When a robot's raised arm comes down, the rim of its upper arm cover closes on the shoulder's neck, where a finger may be. The hard cover has a window there. This part closes half of it and must spare the finger.

Datum: the shoulder's roll axis along y; x away from the body, z up, arm hanging. The part lies on the +y side of the plane y 0, and its counterpart on the other.

- Neck: radius 33, along −x. It must not rub.
- Ball at the neck's end: radius 43 round the roll axis's point at y 0, cut flat at y 25. It must not rub either.
- Window: from x −30 toward the body, lower edge at z −58.
- Cover: 2.4 mm wall, outside radius about 40 mm round the z axis. Match its outside.
- Inside, a cable reaches 32.5 mm from the z axis.
- Wiped with cleaners, handled by visitors.
- 2,000 a year.

The piece has to look like the cover and give way like a flap. It is white NBR, pressed in a two-part mould.

Its outside continues the cover's surface. Up to about 19 mm from the plane y 0, the upper edge follows the neck at a distance of 0.8 mm, so the gap looks closed there but nothing rubs. Beyond that the edge runs level at about z −28, clear of the ball, and the gap to the neck widens to about 4 mm at the side edge. About 25 mm of rubber, and 30 mm at the side, stands free above the window's hard lower edge, and a finger can push it inward. How easily it folds is to be tested.

In the window the lip is 3.6 mm thick. Below the edge it continues 7 mm down behind the cover, thinned to 1.2 mm so that the outer faces stay flush. This strip is the bonding surface. The inside remains about 4 mm clear of the cable.

The side edges lean by 1° for release from the mould. At y 0 it ends 0.05 mm short of the plane, so the two halves just meet.

The model, in build123d:

```python
"""Upper arm lip."""

from functools import cache
from math import cos, radians, sin, tan
from build123d import *

COVER = 2.4
DRAFT = 1
FAR = 700
BALL_R = 43
BALL_SLICE = 25
NECK_R = 33
SEAM = 0.8
TWIST_Z = -122
UPPER_ARM_R = 41
LIP_X, LIP_H, LIP_T, LIP_LAP = -30, 25, 3.6, 7  # the soft lip under the shoulder's neck keeps the hard rim a finger's 25 away (ISO 13854)
X, Y, Z = Vector(1, 0, 0), Vector(0, 1, 0), Vector(0, 0, 1)
SPIN = Plane(origin=(0, 0, 0), x_dir=-Y, z_dir=-X)  # radius and height of a body of revolution


def facing(at, way, across=None):
    """A place whose z points along way."""
    return Location(Plane(origin=at, z_dir=way, x_dir=across))


def polar(r, angle):
    return r * cos(radians(angle)), r * sin(radians(angle))


def outline(*path):
    """A face through corners; a list between two corners holds a point of an arc, or the points of a spline."""
    edges, start, between = [], path[0], []
    for step in (*path[1:], path[0]):
        if isinstance(step, list):
            between = step
            continue
        points = [Vector(p) for p in (start, *between, step)]
        edges.append(Edge.make_spline(points) if len(points) > 3 else Edge.make_three_point_arc(*points) if between else Edge.make_line(*points))
        start, between = step, []
    face = Face(Wire(edges))
    return face if face.normal_at().Z > 0 else -face


def spun(*path):
    return Solid.revolve(SPIN * outline(*path), 360, Axis.Z)


def rounded(points, radius):
    face = outline(*points)
    return face.fillet_2d(radius, face.vertices())


def slab(x=(-FAR, FAR), y=(-FAR, FAR), z=(-FAR, 2 * FAR)):
    return Solid.make_box(x[1] - x[0], y[1] - y[0], z[1] - z[0], Plane((x[0], y[0], z[0])))


def ball(r, z=0):
    return spun((0, z - r), [(r, z)], (0, z + r))


def rod(d, start, end, draft=0):
    """A round along z, d across at its start, that widens by its draft."""
    return spun((0, start), (d / 2, start), (d / 2 + abs(end - start) * tan(radians(draft)), end), (0, end))


@cache
def upper_arm_body(inset):
    r = UPPER_ARM_R - inset
    sleeve = spun((0, -12 - inset), (30 - inset / 2, -18 - inset), (r - 3, -22 - inset * 0.8), [(r - 0.8, -50), (r, -85)], (r - 0.6, TWIST_Z - 6), (0, TWIST_Z - 10))
    return ball(BALL_R - inset) + sleeve


def neck_room(more=0):
    return facing((0, 0, 0), X, -Z) * rod(2 * (NECK_R + SEAM + more), -60, -20) - (ball(BALL_R + SEAM) & slab(y=(BALL_SLICE + SEAM, FAR)))


def ball_room():
    """What the shoulder's slice and neck take out of the upper arm."""
    r = BALL_R + SEAM
    lip = polar(r, -38)
    room = spun((0, -r), [polar(r, -65)], lip, (55, lip[1] - 4), (55, 60), (0, 60)) & slab(y=(-BALL_SLICE - SEAM, BALL_SLICE + SEAM))
    return room + neck_room()


def lip_room(lap=0):
    """What the soft lip takes of the upper arm; its edges have draft."""
    low, top, lean = -NECK_R - LIP_H - lap, -18, 50 * tan(radians(DRAFT))
    side = rounded([(-60, top), (-60, low), (LIP_X, low), (LIP_X, top)], 4)
    return Solid.extrude(Pos(0, -5, 0) * (Plane.XZ * side), (lean, 50, -lean))


@cache
def make_upper_arm_lip():
    """Soft rubber, flush with the cover and bonded behind its rim"""
    with BuildPart() as lip:
        add(upper_arm_body(0) & slab(y=(0.05, FAR)))
        add(lip_room(LIP_LAP), mode=Mode.INTERSECT)
        add([upper_arm_body(LIP_T), ball_room(), upper_arm_body(-1) - upper_arm_body(COVER) - lip_room()], mode=Mode.SUBTRACT)
    return lip.part


result = make_upper_arm_lip()
```
